In a robot vacuum's dust bin, this part separates the dust below from the clean air above and holds the filters. Owners lift it out and rinse it.

Datum: body centre, y ahead, z up from the four ribs in the bin on which it rests. At z 0 the bin's inside is 130 mm wide from y -48.7 to 21, then 82 mm wide on to y 40.3. Front and rear walls lean outward by 12° going up, the sides by 1.5°.

The filters are 94 x 50 mm, centred at y -12: a 3 mm foam, squeezed to 2.1, under a pleated filter 9.2 high. Ribs under the bin's lid, across the pleated filter's short edges, press it down to z 13.1. Air leaves through the rear wall above z 14. A foam strip goes round on top of your edge and needs 2 mm of flat.

When the filters clog, 950 Pa pull upward. One per robot, 200,000 a year.

It is a plate 1.8 mm thick on the bin's outline, with 0.25 mm of play so that it lifts out easily; the foam strip seals the gap. Its edge leans with the bin's walls. ABS, injection moulded, can be rinsed.

The filters sit in a box with 1.7 mm walls and 0.1 mm of play, so little air slips past them. The walls end at z 12.8, 0.3 mm below the top of the pleated filter. The lid's ribs therefore press on the filter and squeeze the foam, and don't land on the frame. That also stays below the air outlet.

Under the foam, eight windows of 20.5 x 21 mm leave bars 2 mm wide and a ledge of 3 mm all round. They open 73% of the filter's area.

Clogged, the whole plate is pulled up with 950 Pa x 0.0105 m² = 10 N. That goes through the filters into the lid's ribs, so the frame needs no catches of its own.

The part in FreeCAD (millimetres):

```python
"""Filter frame. Its underside, z 0 in the brief, lies at z 48 here; x and y are the brief's."""

import FreeCAD as App
import Part
from FreeCAD import Vector
from math import radians, sqrt, tan

WALL = 2
THIN = 1.8
RIB_DRAFT = 0.6
CORNER_R = 0.9
BIN_Z, BIN_X, BIN_NOSE_X, BIN_Y, BIN_LEAN, BIN_DRAFT = (17.5, 74), 66, 42, (-44, 22, 35.6), 12, 1.5
SHELF_Z = 48
FILTER = (94, 50, 9.2)
FILTER_Y = -12
FOAM_T = 3
SQUEEZED = 0.7


def symmetric(half):
    """A right half outline, continued round the left."""
    return [*half, *[(-p[0], *p[1:]) for p in reversed(half)]]


def outline(points, z):
    """A wire at height z with square corners; the third number rounds that corner."""
    corners = [Vector(x, y, z) for x, y, r in points]
    arcs = []
    for i, corner in enumerate(corners):
        r = points[i][2]
        u = (corners[i - 1] - corner).normalize()
        v = (corners[(i + 1) % len(corners)] - corner).normalize()
        middle = corner + (u + v) * (r * (1 - 1 / sqrt(2)))
        arcs.append((corner + u * r, middle, corner + v * r))
    edges = []
    for i, arc in enumerate(arcs):
        edges.append(Part.Arc(*arc).toShape())
        edges.append(Part.makeLine(arc[2], arcs[(i + 1) % len(arcs)][0]))
    return Part.Wire(edges)


def edges_at(shape, z):
    """The edges that lie level at height z."""
    return [e for e in shape.Edges if all(abs(v.Z - z) < 0.01 for v in e.Vertexes)]


def prism(x0, x1, y0, y1, r, grow, z0, z1, lean):
    """A rounded rectangle, grown all round, from z0 to z1, narrowing by the draft angle lean on its way."""
    x0, x1, y0, y1 = x0 - grow, x1 + grow, y0 - grow, y1 + grow
    t = (z1 - z0) * tan(radians(lean))
    along_x = Part.makePolygon([
        Vector(x0, y0 + r, z0), Vector(x1, y0 + r, z0),
        Vector(x1 - t, y0 + r, z1), Vector(x0 + t, y0 + r, z1), Vector(x0, y0 + r, z0)])
    along_y = Part.makePolygon([
        Vector(x0 + r, y0, z0), Vector(x0 + r, y1, z0),
        Vector(x0 + r, y1 - t, z1), Vector(x0 + r, y0 + t, z1), Vector(x0 + r, y0, z0)])
    body = Part.Face(along_x).extrude(Vector(0, y1 - y0 - 2 * r, 0))
    pieces = [Part.Face(along_y).extrude(Vector(x1 - x0 - 2 * r, 0, 0))]
    centres = [(x1 - r, y1 - r), (x0 + r, y1 - r), (x0 + r, y0 + r), (x1 - r, y0 + r)]
    for i, (x, y) in enumerate(centres):
        base = Vector(x, y, z0)
        quarter = Part.makeCone(r, r - t, z1 - z0, base, Vector(0, 0, 1), 90)
        pieces.append(quarter.rotated(base, Vector(0, 0, 1), 90 * i))
    return body.multiFuse(pieces).removeSplitter()


def bin_front(z):
    return BIN_Y[2] + (z - BIN_Z[0]) * tan(radians(BIN_LEAN))


def bin_rear(z):
    return BIN_Y[0] - (z - BIN_Z[0]) * tan(radians(BIN_LEAN))


def bin_plan(z, w):
    """The bin's outline at height z, w in from outside."""
    grow = (z - BIN_Z[0]) * tan(radians(BIN_DRAFT)) - w
    x, nose, shoulder = BIN_X + grow, BIN_NOSE_X + grow, BIN_Y[1] + grow
    return outline(symmetric([(x, bin_rear(z) + w, 9 - w), (x, shoulder, 7 - w), (nose, shoulder, max(4 + w, WALL)), (nose, bin_front(z) - w, max(4 - w, 1))]), z)


def bin_body(w, z0, z1):
    return Part.makeLoft([bin_plan(z, w) for z in (z0, z1)], True, True)


FILTER_RECT = (-FILTER[0] / 2, FILTER[0] / 2, FILTER_Y - FILTER[1] / 2, FILTER_Y + FILTER[1] / 2)
FILTER_Z = SHELF_Z + THIN + SQUEEZED * FOAM_T

part = bin_body(THIN + 0.25, SHELF_Z, SHELF_Z + THIN)
rim = prism(*FILTER_RECT, 2.5, THIN, SHELF_Z + 1, FILTER_Z + FILTER[2] - 0.3, RIB_DRAFT)
part = part.fuse(rim).removeSplitter()

# The foot of the rim, where it meets the shelf
foot = [e for e in edges_at(part, SHELF_Z + THIN)
        if abs(e.CenterOfMass.x) < FILTER[0] / 2 + THIN + 0.01
        and abs(e.CenterOfMass.y - FILTER_Y) < FILTER[1] / 2 + THIN + 0.01]
part = part.makeFillet(CORNER_R, foot)

pocket = prism(*FILTER_RECT, 1, 0.1, SHELF_Z + THIN, BIN_Z[1], -RIB_DRAFT)
pocket = pocket.makeFillet(CORNER_R, edges_at(pocket, SHELF_Z + THIN))
part = part.cut(pocket)

# Air openings, 4 by 2
pitch_x, pitch_y = FILTER[0] / 4 - 1, FILTER[1] / 2 - 2
width, depth = FILTER[0] / 4 - 3, FILTER[1] / 2 - 4
opening = Part.makeBox(width, depth, THIN, Vector(-width / 2, FILTER_Y - depth / 2, SHELF_Z))
opening = opening.makeFillet(2, [e for e in opening.Edges if e.BoundBox.ZLength > THIN / 2])
openings = [opening.translated(Vector(i * pitch_x, j * pitch_y, 0))
            for i in (-1.5, -0.5, 0.5, 1.5) for j in (-0.5, 0.5)]
part = part.cut(Part.makeCompound(openings)).removeSplitter()

result = part
Part.show(result)
```
